The iron core of a servo motor's stator carries twelve coils, one on each tooth, round a ten-pole rotor. Datum: motor axis.

- The rotor is 75 mm across, with magnets 120 mm long. Radial clearance is 0.5 to 1 mm.
- The aluminium housing is bored to 130 mm. The core must hold 38 Nm in it with both at 110 °C, without any key.
- Between two teeth lie 96 wires of 1.18 mm, in 0.3 mm paper. A 3 mm winding needle must pass in from the bore.
- An insulating cap at each end has four 3 mm pegs, 4 mm long, on a 120 mm circle at 0°, 90°, 180° and 270°. The distance between opposite pegs varies by 0.32 mm either way.
- The field alternates at up to 250 Hz.
- 4,000 a year.

At 250 Hz solid iron would heat up, so the core is a stack of 0.35 mm M270-35A sheets, stamped and interlocked in the die. One outline serves for every sheet.

The bore is 76.5 mm, for a 0.75 mm gap. The teeth are 10 mm wide and parallel, which keeps the flux density even along them. The slots reach from 40.5 to 59 mm radius. Their mouths are 4 mm wide, and pass the needle with 0.5 mm on each side.

The outside is ground to 130.22 mm, 0.22 mm larger than the housing's bore. At 110 °C the aluminium outgrows the steel by 130 × 11.5e-6 × 90 = 0.13 mm, so the core stays tight.

Round holes would jam on pegs whose spacing varies. The four peg holes are therefore radial slots, 3.7 x 3.1 mm: loose along the radius, close across it.

The model, in build123d:

```python
"""Stator core."""

from math import cos, pi, tan
from build123d import *

BORE_D = 130
STACK_L = 120
ROTOR_D = 67
MAGNET_T = 3.5
BAND_T = 0.5
AIR_GAP = 0.75
BAND_D = ROTOR_D + 2 * (MAGNET_T + BAND_T)
STATOR_D, STATOR_BORE = BORE_D + 0.22, BAND_D + 2 * AIR_GAP  # the shrink fit is still 0.1 tight with the body at 110 C
SLOTS, TOOTH_W, SLOT_IN, SLOT_OUT, SLOT_R, SLOT_MOUTH = 12, 10, 40.5, 59, 1.5, 4  # the mouth passes a 3 mm winding needle
SLOT_TURNS = PolarLocations(0, SLOTS, 180 / SLOTS).locations
PEG_CIRCLE = 120
PEG_SLOT = (3.7, 3.1)  # radial slots in the core centre the pegs, and take up the scatter of their shrinkage
PEGS = PolarLocations(PEG_CIRCLE / 2, 4).locations


def between_teeth(start, end, inset):
    """The corners of a trapezium along x that stands inset off two parallel-sided teeth."""
    a = pi / SLOTS
    inner, outer = (u * tan(a) - (TOOTH_W / 2 + inset) / cos(a) for u in (start, end))
    return (start, -inner), (end, -outer), (end, outer), (start, inner)


def slot(start, inset=0):
    """A stator slot, from start outward."""
    with BuildSketch() as s:
        Polygon(*between_teeth(start, SLOT_OUT - inset, inset), align=None)
        fillet(s.vertices().group_by(Axis.X)[-1], SLOT_R - inset)
    return s.sketch


stock = 0

with BuildPart() as p:
    with BuildSketch():
        Circle(STATOR_D / 2 + stock)
        Circle(STATOR_BORE / 2, mode=Mode.SUBTRACT)
        with Locations(SLOT_TURNS):
            add(slot(SLOT_IN), mode=Mode.SUBTRACT)
            with Locations((SLOT_IN, 0)):
                Rectangle(10, SLOT_MOUTH, mode=Mode.SUBTRACT)
        with Locations(PEGS):
            SlotOverall(*PEG_SLOT, mode=Mode.SUBTRACT)
    extrude(amount=STACK_L)

result = p.part
```
